This cross member carries the front part of a die cart's deck, where a 2,000 kg die slides over it. From the cart's middle, it crosses two upright girders at 280 to 300 mm, which may be notched up to 75 mm deep, and ends at side girders 595 mm out. Deck plates are screwed down into it with M16 at 150, 246 and 524 mm on each side, the outermost through a 10 mm flange. On its front face sit two latch cylinder feet, each with two M8 screws 34 mm below the top, at 351 and 379 mm, pulling or pushing with up to 4.8 kN. A cable clip hangs underneath by an M6 screw, 26 mm left of the middle; 20 members a year.

The worst die is a wide one that rests only on the outer plates. Suppose this member alone carried it: 9.8 kN a side, about 272 mm outside the girder's face, makes 2.7 kN m. A solid 40 × 60 mm bar on edge has 24,000 mm³, so the stress is 111 MPa at the girder's face. The same moment runs on between the girders, where an M16 hole in the stretched top leaves about 16,400 mm³. That makes 163 MPa, still under half of the 345 MPa at which S355 of this thickness yields.

Solid bar suits the threads as well. The M16 holes for the inner plates go 22 mm deep; the outermost need only 12 mm, since the flange above is tapped with them. The M8 threads enter the front face 20 mm deep.

I saw 1,190 mm from S355 flat bar and let it run in one length through notches in both girders, so the bending passes through steel and not through a weld at each side. The threads for plates and clip are cut after the frame is welded, when their places no longer move.

The part in CadQuery (millimetres):

```python
"""Front bearer."""

import cadquery as cq

SIDES = (-1, 1)
DECK_Z = (206, 400)
DECK_T = 10
FRAME_TOP = DECK_Z[1] - DECK_T
WEB_Y = (595, 607)
BEARER = (40, 60)
LINE_CLIP_REACH = 26
PLATE_Y = (198, 572)
PLATE_SCREW_Y = 48
LATCH_Y = 365
LATCH_FOOT_Z = 326
LATCH_FOOT_SCREWS = [(-30, -14), (-30, 14)]
THREAD = {3: 0.5, 4: 0.7, 5: 0.8, 6: 1, 8: 1.25, 10: 1.5, 12: 1.75, 16: 2, 20: 2.5}


def tapped(body, face, thread, depth, points):
    """A blind thread of the given depth, its core drilled three pitches deeper."""
    pitch = THREAD[thread]
    return (
        body.copyWorkplane(face)
        .pushPoints(points)
        .cboreHole(thread - pitch, thread, depth, depth + 3 * pitch)
    )


def plate_screw_y(row):
    return [s * PLATE_Y[row] + k * PLATE_SCREW_Y for s in SIDES for k in (-1, 1)]


def make_deck_bearer():
    top = cq.Workplane("XY")
    bearer = cq.Workplane("XY", origin=(0, 0, -BEARER[1])).box(
        BEARER[0], 2 * WEB_Y[0], BEARER[1], centered=(True, True, False)
    )
    bearer = tapped(bearer, top, 16, 22, [(0, y) for y in plate_screw_y(0)])
    return tapped(bearer, top, 16, 12, [(0, s * (PLATE_Y[1] - PLATE_SCREW_Y)) for s in SIDES])


front = cq.Workplane("YZ", origin=(BEARER[0] / 2, 0, 0))
underside = cq.Workplane("YX", origin=(0, 0, -BEARER[1]))

bearer = make_deck_bearer()
bearer = tapped(
    bearer,
    front,
    8,
    BEARER[0] / 2,
    [(s * LATCH_Y + y, LATCH_FOOT_Z - x - FRAME_TOP) for s in SIDES for x, y in LATCH_FOOT_SCREWS],
)
bearer = tapped(bearer, underside, 6, 14, [(LINE_CLIP_REACH, 0)])

result = bearer
```
